This part is the outer grip and cable relief of a mains plug, round a finished core. Depths run from the plug's front rim.

It starts against the flat rear face of a rigid shroud, 33 x 25 mm, at 21.5 mm, and should stay inside that outline. It covers a hard core, 24 x 17.5 mm, that ends at 47.5 mm and has recesses in both broad faces. A 13.4 mm sleeve follows to 52.5 mm, then the bare 11 mm PVC jacket. Nothing may reach beyond 90 mm.

People pull the plug out by its broad faces, with up to 60 N. The cable may be pulled with 133 N, or turned away close behind the plug, and must not kink. Each broad face needs room for ratings. Air reaches 50 °C. Blue, flame-retardant, 50,000 a year.

Soft flame-retardant PVC fuses to the PVC jacket and gives a good grip, so the body is overmoulded in it.

The grip is 30.6 x 22.6 mm and 28 mm long, with 3.3 mm beside the core and 2.1 to 2.6 mm over its broad faces. Each broad face has four ribs, 0.45 mm high, across the pull, and a label recess of 17.5 x 8 mm. A 17 mm collar covers the sleeve.

The relief runs from the collar to 71 mm and thins from 14.9 to 14.4 mm. Four slots, 1.6 mm wide, cut it from alternate sides down to the jacket, so that it bends gradually. They open along the mould's pull. They ease sideways bends more than bends across the flat faces.

Behind the sleeve 18.5 mm of jacket is bonded, about 520 mm² after the slots. The cable pull is then 133 / 520 = 0.26 MPa.

CAD program (CadQuery, mm):

```python
"""Plug body."""

import cadquery as cq

SOFT_DRAFT = 1
SHROUD_L = 21.5
CABLE_D = 11
CORE_W, SLEEVE_D, CORE_EDGE_R, RECESS_W, RECESS_PITCH, RECESS_X = 24, 13.4, 2, 2.6, 5.2, 6.4
PLUG_CORE = dict(plan=[(CORE_W / 2, 36, 6), (9.5, 47.5, 3)], height=17.5, front=SHROUD_L, sleeve=52.5, rows=(33.2, 3), pocket=(3.2, 31.5, 40.5))
GATE_W, GATE_H, VESTIGE = 1.4, 2.4, 0.15
PLUG_CORE_GATE = (CORE_W / 2, 30.2)
PLUG_W, PLUG_H, PLUG_END, EDGE_R, HEEL_R = 30.6, 22.6, 49.5, 2.2, 2.6
COLLAR_D, COLLAR_END = 17, 54.5
RIBS, RIB_Y, RIB_PITCH, RIB_W, RIB_L, RIB_H = 4, 37.4, 2, 1.1, 17.5, 0.45
LABEL_W = 17.5
LABEL_L = 8
LABEL_DEPTH = 0.4
PLUG_LABEL_Y = 30.2
FLEX_W, FLEX_PITCH, FLEX_PAST, FLEX_END_R = 1.6, 3.7, 0.6, 0.5
PLUG_RELIEF = dict(start=PLUG_END, end=71, root_d=15, tip_d=14.4, first=55.5, slots=4)
PLUG = dict(jacket=46.5, end=PLUG_RELIEF["end"])


def across(y):
    """The workplane square to the plug's axis; its normal points to the mating face."""
    return cq.Workplane("XZ", origin=(0, y, 0))


def rod(d, y0, y1):
    return across(y1).circle(d / 2).extrude(y1 - y0)


def outline(half):
    """A wire from the corners of its right half."""
    corners = half + [(-x, y, r) for x, y, r in half[::-1]]
    wire = cq.Wire.makePolygon([cq.Vector(x, y, 0) for x, y, r in corners], close=True)
    for _, y, r in half:
        if r:
            wire = wire.fillet2D(r, [v for v in wire.Vertices() if abs(v.Center().y - y) < 1e-4])
    return wire


def drafted(plan, front, height, edge_r):
    """The upper half of a block that leans in from the parting plane, its top edges rounded except at the front."""
    return (
        cq.Workplane("XY")
        .add(outline([(plan[0][0], front, 0), *plan]))
        .toPending()
        .extrude(height / 2, taper=SOFT_DRAFT)
        .faces(">Z")
        .edges("not <Y")
        .fillet(edge_r)
    )


def whole(half, front):
    """Both halves of a block, with a square front."""
    return half.mirror("XY", union=True).cut(across(front).rect(2 * PLUG_W, 2 * PLUG_W).extrude(5))


def core_form(plan, height, front, sleeve, rows, pocket):
    first, count = rows
    form = whole(drafted(plan, front - 1, height, CORE_EDGE_R), front)
    form = form.union(rod(SLEEVE_D, plan[-1][1] - CORE_EDGE_R, sleeve))
    for side, start in ((1, -1), (-1, 0)):  # recesses core out the flanks and key the body; the upper side (+z) has room for a row more, and a pocket
        recesses = (
            cq.Workplane("XY")
            .pushPoints([(s * (RECESS_X + CORE_W / 2), first + i * RECESS_PITCH) for i in range(start, count) for s in (1, -1)])
            .slot2D(CORE_W, RECESS_W)
            .extrude(side * height, taper=-SOFT_DRAFT)
        )
        form = form.cut(recesses)
    return form.cut(
        cq.Workplane("XY")
        .center(pocket[0], sum(pocket[1:]) / 2)
        .slot2D(pocket[2] - pocket[1], RECESS_W, 90)
        .extrude(height, taper=-SOFT_DRAFT)
    )


def relief(start, end, root_d, tip_d, first, slots):
    """The flex relief: a cone with slots from alternate sides, down to the jacket."""
    cone = cq.Workplane(
        obj=cq.Solid.makeCone(tip_d / 2, root_d / 2, end - start, cq.Vector(0, end, 0), cq.Vector(0, -1, 0))
    )
    cone = cone.faces(">Y").edges().fillet(FLEX_END_R)
    return cone.cut(
        cq.Workplane("XY")
        .pushPoints([((-1) ** i * (FLEX_PAST - root_d / 2), first + i * FLEX_PITCH) for i in range(slots)])
        .slot2D(root_d, FLEX_W)
        .extrude(root_d / 2, taper=-SOFT_DRAFT, both=True)
    )


def plug_form():
    ribs = (
        cq.Workplane("XY", origin=(0, 0, PLUG_H / 2))
        .pushPoints([(0, RIB_Y + i * RIB_PITCH) for i in range(RIBS)])
        .slot2D(RIB_L, RIB_W)
        .extrude(RIB_H)
    )
    label = cq.Workplane("XY", origin=(0, PLUG_LABEL_Y, PLUG_H / 2)).box(LABEL_W, LABEL_L, 2 * LABEL_DEPTH)
    half = (
        drafted([(PLUG_W / 2, PLUG_END, HEEL_R)], SHROUD_L - 1, PLUG_H, EDGE_R)
        .union(ribs)
        .faces(">Z")
        .edges()
        .fillet(RIB_H - 0.05)
        .cut(label)
    )
    return (
        whole(half, SHROUD_L)
        .union(rod(COLLAR_D, PLUG_END - EDGE_R, COLLAR_END))
        .union(relief(**PLUG_RELIEF))
    )


def plug_insert():
    """What the body is moulded over."""
    gate = cq.Workplane("XY", origin=(*PLUG_CORE_GATE, 0)).box(2 * VESTIGE, GATE_W + VESTIGE, GATE_H + VESTIGE)
    return core_form(**PLUG_CORE).union(rod(CABLE_D, PLUG["jacket"], PLUG["end"])).union(gate)


result = plug_form().cut(plug_insert())
```
